Once a circuit breaker has closed, two pawls prop up its toggle, and each swings through 15 degrees on a short shaft of its own. Measured inward from the outer face of the frame's wall, the shaft passes through the wall (0 to 5), a supporting block (5 to 23.2) and the pawl (23.5 to 28.5), all bored 8; at 33 it also anchors the hook of a light spring of 0.7 wire, and the closing lever moves past at 39.8. The pawls share 2400 N, which a 100 kA fault raises to an estimated 2400 x 1100 / 210 = 12.6 kN, or 6.3 kN each. Plan for 600 a year.

The pawl hangs just beyond its block, so the shaft works as a very short cantilever. From the pawl's middle to the block's face is 2.8, and 6300 x 2.8 / 49.3 gives 358 MPa in bending. That is too much for mild steel. I turn the shaft from heat-treated 42CrMo4 bar, which needs no hardening afterwards, and blacken it.

It goes in from outside the frame until its head, 12 in diameter and 2 thick, meets the wall. The shank is 7.95, free to turn in the 8 mm bores. A clip groove at 28.8 keeps the pawl on with 0.3 of play.

A second groove, 1.2 wide and centred at 33, keeps the spring's hook in its plane. Both grooves cut the shaft to 6, but they lie beyond the pawl, where only the spring pulls. The end stops at 35.6, 4 short of the closing lever.

The model, in OpenSCAD:

```openscad
// Pawl shaft. From under its head, outside the frame. Each pawl turns freely on its own; the grooves for clip and hook lie in the idle end.

$fn = 96;

RUN = 0.05;
END_PLAY = 0.3;
MECH_X = 45;
MECH_T = 5;
MECH_OUT = MECH_X + MECH_T;
PAWL_X = 24;
PAWL_T = 5;
PAWL_GRIP = MECH_OUT - PAWL_X + PAWL_T / 2;
TRIGGER_SPRING_X = 17;
SHAFT_D = 8;
TRIGGER_SPRING_WIRE = 0.7;
CLIP = [6, 12, 0.7];  // groove, outside, thickness
PIN_HEAD = 2;
PIN_TAIL = 2;
CHAMFER = 0.5;

d = SHAFT_D - RUN;
groove = CLIP[0];
thickness = CLIP[2];
hook = TRIGGER_SPRING_WIRE + 0.5;
grip = PAWL_GRIP + END_PLAY;
seat = thickness + RUN;
land = MECH_OUT - TRIGGER_SPRING_X - hook / 2 - grip - seat;

// Heights above the underside of the head
clip_end = grip + seat;
hook_start = clip_end + land;
hook_end = hook_start + hook;
tip = hook_end + PIN_TAIL;

// The half section of the turned piece along z
module half_section() {
    polygon([
        [0, -PIN_HEAD],
        [SHAFT_D / 2 + 2, -PIN_HEAD],
        [SHAFT_D / 2 + 2, 0],
        [d / 2, 0],
        [d / 2, grip],
        [groove / 2, grip],
        [groove / 2, clip_end],
        [d / 2, clip_end],
        [d / 2, hook_start],
        [groove / 2, hook_start],
        [groove / 2, hook_end],
        [d / 2, hook_end],
        [d / 2, tip - CHAMFER],
        [d / 2 - CHAMFER, tip],
        [0, tip]
    ]);
}

rotate_extrude() half_section();
```
